Under each end of a patrol robot one part joins the bumper to the floor frame and shields the gap between them. Datum: x outward from the inner edge of a 30 mm wide floor tube, z up from the floor pan's underside, y across from the middle.
- It lies against the pan from x = 0 to 30; two M6 threads sit above, at x = 15, y = ±45.
- Two aluminium spars, 30 mm wide at y = ±60, lie on its top. Their undersides start at x = 30, z = 0 and rise outward at 4.5 degrees.
- The bumper beam's back is met at x = 319, z = 23.
- Two braces run from the beam up to the robot's deck and take the beam's upright loads. One M5 screw holds each at the deck.
- Foam tape bonds the beam's front to the plastic fender, which stays on the robot. The lead of the fender's safety edge runs through tape and beam.
- The spars take blows; this part takes the pull of a tow rope, 900 N at a jerk.
- The bumper must come off as one unit. Road dirt and salt. 100 a year.

One piece of 3 mm 5052-H32 sheet, laser-cut and bent once by 4.5 degrees, follows both faces. 5052 bends and welds well and stands salt; powder coat goes on after welding.

The flat is 30 mm long, the tube's own width, with two 6.6 mm holes for the M6 screws. The sloped part runs 289 mm and stops a fraction short of the beam. The spars are welded to its top, and they hold the beam.

Their outer edges lie at y = ±75, so a width of 160 mm leaves 5 mm beside each for the weld. The tow jerk puts 450 N on each screw: over 6 × 3 mm that is 25 MPa of bearing pressure, so 3 mm is ample. Two screws release the plate from the floor, and two more the braces from the deck. The safety edge's lead must also be unplugged and the foam tape cut, clear of the lead; new tape goes on when the bumper is refitted.

CAD program (build123d, mm):

```python
"""Skid plate, drawn in its place in the robot: the brief's datum lies at x = 107, z = 112."""

import math
from build123d import *

SIDES = (-1, 1)
CLEAR = {3: 3.4, 4: 4.5, 5: 5.5, 6: 6.6}  # ISO 273, medium
SILL = 130
WALL = 3
ARCH = [(141, 60, 0), (155, 327, 115), (332, 327, 150), (444, 256, 50), (455, 60, 0)]  # x, z, radius
BUMPER_LEAN = math.degrees(math.atan2(ARCH[4][0] - ARCH[3][0], ARCH[3][1] - ARCH[4][1]))
BUMPER = Plane((ARCH[4][0] - (SILL - ARCH[4][1]) * math.tan(math.radians(BUMPER_LEAN)), 0, SILL)).rotated((0, -BUMPER_LEAN, 0))
BOND = 0.1
ELASTIC_BOND = 2
TUBE = 30
POST_X = 122
FLOOR_Z = 115
SHEET_T = 3
SHEET_R = 3
SKID_BOLT = 45
PAN_BOLT = 225
STRAP_Y = 195
SILL_BOLT = 258
SKID_W = 160
SKID_RISE = 4.5
BEAM = (20, 40)
BEAM_BACK = WALL + ELASTIC_BOND + BEAM[0]  # from the bumper's face


def square_of(x, y=None):
    return [(i * x, j * (y or x)) for i in SIDES for j in SIDES]


def on(plane, spots):
    return [plane.location * Pos(x, y) for x, y in spots]


def top(z):
    return Plane.XY.offset(z)


def folded(start, heading, run, thickness, radius, width):
    """A strip across y, folded in x and z: run lists its flats and, between them, its bends in degrees to the left."""
    here, way, sides = Vector(*start), Vector(1, 0).rotate(Axis.Z, heading), []
    left = lambda v: Vector(-v.Y, v.X)
    with BuildPart() as strip:
        with BuildSketch(Plane.XZ):
            with BuildLine():
                sides = [here, here + left(way) * thickness]
                Line(*sides)
                for k, amount in enumerate(run):
                    if k % 2:
                        centre = sides[0] + left(way) * (radius + thickness if amount > 0 else -radius)
                        swing = lambda p, a: centre + (p - centre).rotate(Axis.Z, a)
                        for p in sides:
                            ThreePointArc(p, swing(p, amount / 2), swing(p, amount))
                        sides, way = [swing(p, amount) for p in sides], way.rotate(Axis.Z, amount)
                    else:
                        for p in sides:
                            Line(p, p + way * amount)
                        sides = [p + way * amount for p in sides]
                Line(*sides)
            make_face()
        extrude(amount=width / 2, both=True)
    return strip.part


SKID_SPOTS, PAN_SPOTS, STRAP_SPOTS, SILL_SPOTS = (square_of(POST_X, y) for y in (SKID_BOLT, PAN_BOLT, STRAP_Y, SILL_BOLT))
SKID_START = (POST_X - TUBE / 2, FLOOR_Z - 2 * SHEET_T)
RAMP = Plane((POST_X + TUBE / 2 + BOND, 0, FLOOR_Z - SHEET_T)).rotated((0, -SKID_RISE, 0))  # the skid plate's upper face, from its bend on
RAMP_L = round(-(BUMPER.to_local_coords(RAMP.origin).X + BEAM_BACK) / math.cos(math.radians(SKID_RISE - BUMPER_LEAN)), 1)
SKID_RUN = [TUBE, SKID_RISE, RAMP_L - 0.5]

with BuildPart() as skid:
    add(folded(SKID_START, 0, SKID_RUN, SHEET_T, SHEET_R, SKID_W))
    with Locations(*on(top(SKID_START[1] + SHEET_T), SKID_SPOTS[2:])):
        Hole(CLEAR[6] / 2, SHEET_T)

result = skid.part
```
